We need 200,000 covers a year for the plug of a network cable. Sizes run from the plug's stop (y = 0, nose positive) and underside (z = 0). The cover meets the lower housing at z = 4.8, reaches z = 8.55, and hooks under a hood that starts at y = 41.6 with its underside at z = 7.7; 1.6 mm rivets at x = ±5, y = −5.7 hold the rear, which may rise 2.1 higher. It presses a 5.2 mm screened cable, centred at z = 4.8, on a saddle from y = −7 to −2.4, for a 90 N pull. Behind that, the cable's boot has a 6.6 mm neck from y = −10 to −9 and a flange, 11 wide and up to z = 8.9, from there to y = −7.4. The cover also holds down a card (top at z = 3.25, copper within x = ±4.7, ledges under its edges at y = 15 to 17 and 32 to 37) and a sliding strip (top at z = 1.2, near y = 0). Two 1.5 mm springs at x = ±4.15, y = 3.9 push up against z = 7.7; the latch below them, top at z = 5.7, rises 1 mm. A 9.2 × 23 mm label goes on top. A spring collar of 0.18 mm strip wraps cover and housing up to y = 10.8, and its band must lie below their faces; on top, its front edge has a bay 0.9 deep with a 16 mm radius, which the cover fills.

One zinc casting, plated with copper and nickel, can do all this holding-down with ribs that draw straight out of the die.

- **Front:** a tongue 10 wide and 0.8 thick reaches 1.2 under the hood, so only the rear needs rivets.
- **Seams:** lips 0.7 thick reach 0.8 below the joint on both sides and lap it against radiation.
- **Cable:** two ribs with a 4.7 bore squeeze the 5.2 screen by a tenth.
- **Card:** two bulkheads end in feet that touch it only outside x = ±4.7.
- **Strip:** two legs stop 0.15 above it, so it slides but can't lift.
- **Springs:** cups with 2.8 mm funnels catch the springs as the cover swings shut. Their rims, at z = 6.8, also stop the latch after 1.1 mm.
- **Label:** its recess is 0.2 deep, which keeps a thin film below the surface.

The part in FreeCAD (millimetres):

```python
"""Top shell."""

import FreeCAD as App
import Part
from FreeCAD import Vector
from math import radians, tan

BODY_W, BODY_H, NOSE = 13.55, 8.55, 47.5
REAR_W, REAR, STEP = 13.9, -10, 1.4
OPENING_Y = 37.1
HOOD_Y, SEAM, EDGE_R, REAR_R, REAR_CHAMFER = 41.6, 0.15, 0.4, 0.8, 0.8
NOSE_DROP = 0.3
SEAM_LEAD = 0.6
TUCK_W, TUCK_L = 10, 1.2  # the top shell's tongue, which bears on the hood from below
LIP_T, LIP_H, LIP_Y, FIT = 0.7, 0.8, 7.5, 0.05  # the top shell's lips lap the side seams
AXIS = 4.8  # height of the cable, where the shells part
WALL = 0.8
REAR_WALL = 1
RIB = 1
ROOF = 7.7
ROOM_Y = -3
ROOM_W, REAR_ROOF = BODY_W - 2 * WALL, ROOF + STEP
DRAFT = 1
BOSS_DRAFT = 1.5
CORE_DRAFT = 2
LABEL_W = 9.2
LABEL_L = 23
LABEL_Y = 25.8
RECESS = 0.2
RECESS_RIM = 0.6
RIVET_X = 5
RIVET_Y = -5.7
DISH_D = 3.5
DISH_H = 0.3
RIVET_HOLE = 1.8
BOSS = 3.2
HEAD_Z = BODY_H + STEP - DISH_H
COLLAR_T, COLLAR_Y, BAY_R, BAY_DEPTH = 0.18, 10.8, 16, 0.9
SEAT_Y, SEAT_DEPTH = COLLAR_Y + 0.1, 0.2  # the band lies under the body's faces
BAY_Y = COLLAR_Y - BAY_DEPTH + BAY_R
COLLAR_R = 4 * COLLAR_T
PLAY = 0.1
SLIDER_PLAY = 0.15
LATCH_W = 11.5
LATCH_Y0 = 1.8
LATCH_Y1 = 6
LATCH_TOP = 5.7
TOWER_W = 3.2
LIFT = 1.1
POCKET_D, FUNNEL_D, CUP = 1.7, 2.8, 3.8
SPRING_X = (LATCH_W - TOWER_W) / 2
SPRING_Y = (LATCH_Y0 + LATCH_Y1) / 2
CLAMP_D = 4.7
CLAMP_RIBS = [(-7, -5.8), (-4.4, -2.4)]
SADDLE_Y0, SADDLE_Y1 = CLAMP_RIBS[0][0], CLAMP_RIBS[1][1]
SLIDER_W = 6.4
SLIDER_T = 0.4
LEG_W = 1.3
LEG_X = 2.75
LEG_Y0 = -0.6
LEG_Y1 = 1
LATCH_Z = WALL + SLIDER_T
GATE_W = SLIDER_W + 2 * PLAY
CARD_Z = 2.25
CARD_T = 1
LEDGE_X = 4.7
TRACK_GAP = 0.3
CARD_TOP, CLAMP_YS = CARD_Z + CARD_T, (16, OPENING_Y - RIB / 2)


def outline(width, length, z, r=0):
    """A rectangle centred on the Z axis at height z, with corners of radius r."""
    x, y = width / 2 - r, length / 2 - r
    corners = [Vector(x, y, z), Vector(-x, y, z), Vector(-x, -y, z), Vector(x, -y, z)]
    if not r:
        return Part.makePolygon(corners + corners[:1])
    arcs = [Part.makeCircle(r, c, Vector(0, 0, 1), 90 * i, 90 * i + 90) for i, c in enumerate(corners)]
    edges = []
    for i, arc in enumerate(arcs):
        edges += [Part.makeLine(arcs[i - 1].Vertexes[-1].Point, arc.Vertexes[0].Point), arc]
    return Part.Wire(edges)


def edges_at(shape, z):
    """The edges that lie at height z, from the rear to the front."""
    level = [e for e in shape.Edges if abs(e.CenterOfMass.z - z) < 1e-3]
    return sorted(level, key=lambda e: e.CenterOfMass.y)


def pad(width, y0, y1, z0, z1, draft=CORE_DRAFT, x=0, r=0):
    """A drafted block or pocket that narrows from z0 to z1; with x, one on each side."""
    inset = abs(z1 - z0) * tan(radians(draft))
    base = outline(width, y1 - y0, z0, r)
    end = outline(width - 2 * inset, y1 - y0 - 2 * inset, z1, r - inset if r else 0)
    block = Part.makeLoft([base, end], True, True)
    y = (y0 + y1) / 2
    if not x:
        return block.translated(Vector(0, y, 0))
    return Part.makeCompound([block.translated(Vector(side, y, 0)) for side in (x, -x)])


def cones(d0, d1, x, y, z0, z1):
    """Two round cones, one on each side, d0 across at z0 and d1 across at z1."""
    return Part.makeCompound([
        Part.makeCone(d0 / 2, d1 / 2, abs(z1 - z0), Vector(side, y, z0), Vector(0, 0, z1 - z0))
        for side in (x, -x)
    ])


def pins(d, x, y, z0, z1, draft=CORE_DRAFT):
    """Two drafted pegs or cored holes, d across at their narrow end z1."""
    return cones(d + 2 * abs(z1 - z0) * tan(radians(draft)), d, x, y, z0, z1)


def barrel(width, y0, y1, z, r=EDGE_R):
    """A length of the body, from the parting to z, with its two long edges rounded."""
    block = pad(width, y0, y1, AXIS, z, DRAFT)
    return block.makeFillet(r, [e for e in edges_at(block, z) if abs(e.CenterOfMass.x) > 1])


def room(y0, y1, z, draft, width=ROOM_W):
    """A hollow in a shell, from the parting to its roof z, with round inside corners."""
    block = pad(width, y0, y1, AXIS, z, draft, r=0.7)
    return block.makeFillet(0.3, edges_at(block, z))


def bore(d, y0, y1):
    """A round seat on the cable's axis."""
    return Part.makeCylinder(d / 2, y1 - y0, Vector(0, y0, AXIS), Vector(0, 1, 0))


(a, b), front, narrow = CLAMP_YS, HOOD_Y - SEAM, ROOM_W - 2 * (LIP_T + FIT)

# rear block, collar seat, body, their rooms and the rivet bosses
top = BODY_H + STEP
shell = pad(REAR_W, REAR, AXIS * tan(radians(DRAFT)), AXIS, top, DRAFT)
uprights = [e for e in shell.Edges if AXIS + 1 < e.CenterOfMass.z < top - 1]
shell = shell.makeFillet(REAR_R, [e for e in uprights if e.CenterOfMass.y < REAR / 2])
shell = shell.makeChamfer(REAR_CHAMFER, edges_at(shell, top)[-1:])
shell = shell.makeFillet(EDGE_R, edges_at(shell, top)[:-1])
shell = shell.fuse(barrel(BODY_W - 2 * SEAT_DEPTH, -0.9, SEAT_Y + 1, BODY_H - SEAT_DEPTH, COLLAR_R))
shell = shell.fuse(barrel(BODY_W, SEAT_Y, front, BODY_H))
shell = shell.cut(room(REAR + REAR_WALL, -REAR_WALL, REAR_ROOF, CORE_DRAFT))
for y0, y1, width in [(ROOM_Y, LIP_Y, ROOM_W), (0, a - RIB / 2, narrow), (a + RIB / 2, b - RIB / 2, narrow),
                      (b + RIB / 2, NOSE, ROOM_W)]:
    shell = shell.cut(room(y0, y1, ROOF, DRAFT, width))
shell = shell.fuse(pad(BOSS, RIVET_Y - BOSS / 2, RIVET_Y + BOSS / 2, REAR_ROOF, AXIS, BOSS_DRAFT,
                       x=RIVET_X - PLAY, r=0.6))
shell = shell.cut(pins(RIVET_HOLE, RIVET_X, RIVET_Y, BODY_H + STEP, AXIS, DRAFT))
shell = shell.cut(pad(LABEL_W + 2 * RECESS_RIM, LABEL_Y - LABEL_L / 2 - RECESS_RIM,
                      LABEL_Y + LABEL_L / 2 + RECESS_RIM, BODY_H, BODY_H - RECESS, 10, r=0.8))

# lead-in at the seam, the lobe in the collar's bay, and the rivets' dishes
lead = Part.Face(Part.makePolygon([
    Vector(-BODY_W, front - SEAM_LEAD, BODY_H),
    Vector(-BODY_W, front, BODY_H - NOSE_DROP),
    Vector(-BODY_W, front, BODY_H),
    Vector(-BODY_W, front - SEAM_LEAD, BODY_H),
])).extrude(Vector(2 * BODY_W, 0, 0))
lobe = Part.makeCone(
    BAY_R - PLAY, BAY_R - PLAY - SEAT_DEPTH * tan(radians(CORE_DRAFT)), SEAT_DEPTH,
    Vector(0, BAY_Y, BODY_H - SEAT_DEPTH),
).common(Part.makeBox(BODY_W, 2 * (SEAT_Y + PLAY), 3 * BODY_H,
                      Vector(-BODY_W / 2, -(SEAT_Y + PLAY), -1.5 * BODY_H)))
shell = shell.cut(lead).fuse(lobe)
shell = shell.cut(cones(DISH_D - 2 * DISH_H, DISH_D, RIVET_X, RIVET_Y, HEAD_Z, HEAD_Z + DISH_H))

# tongue that hooks under the hood, and lips inside both seams
shell = shell.fuse(pad(TUCK_W, HOOD_Y - TUCK_L, HOOD_Y + TUCK_L, ROOF, ROOF - WALL))
shell = shell.fuse(pad(LIP_T, LIP_Y, b, AXIS, AXIS - LIP_H, x=(narrow + LIP_T) / 2))

# the feet of two bulkheads bear on the card, over its ledges
for y, arch in zip(CLAMP_YS, (ROOF - RIB, CARD_TOP + TRACK_GAP)):
    shell = shell.fuse(pad(ROOM_W - 2 * PLAY, y - RIB / 2, y + RIB / 2, AXIS, CARD_TOP, DRAFT))
    shell = shell.cut(pad(2 * LEDGE_X, y - RIB, y + RIB, CARD_TOP, arch))

# spring cups with funnels, which also stop the latch
cup_z = LATCH_TOP + LIFT
shell = shell.fuse(pad(CUP, SPRING_Y - CUP / 2, SPRING_Y + CUP / 2, ROOF, cup_z, x=SPRING_X + PLAY, r=EDGE_R))
shell = shell.cut(pins(POCKET_D, SPRING_X, SPRING_Y, cup_z, ROOF))
shell = shell.cut(cones(FUNNEL_D, POCKET_D, SPRING_X, SPRING_Y, cup_z, cup_z + (FUNNEL_D - POCKET_D) / 2))

# legs that hold the slider's front down
shell = shell.fuse(pad(LEG_W, LEG_Y0, LEG_Y1, ROOF, LATCH_Z + SLIDER_PLAY, BOSS_DRAFT, x=LEG_X))

# two ribs over the braid, and the seat of the boot's neck
for y0, y1 in CLAMP_RIBS:
    shell = shell.fuse(pad(2 * (RIVET_X - PLAY) - RIVET_HOLE, y0, y1, REAR_ROOF, AXIS, BOSS_DRAFT))
shell = shell.cut(bore(CLAMP_D, SADDLE_Y0, SADDLE_Y1)).cut(bore(GATE_W, REAR, REAR + 1.5))

result = shell.removeSplitter()
Part.show(result)
```
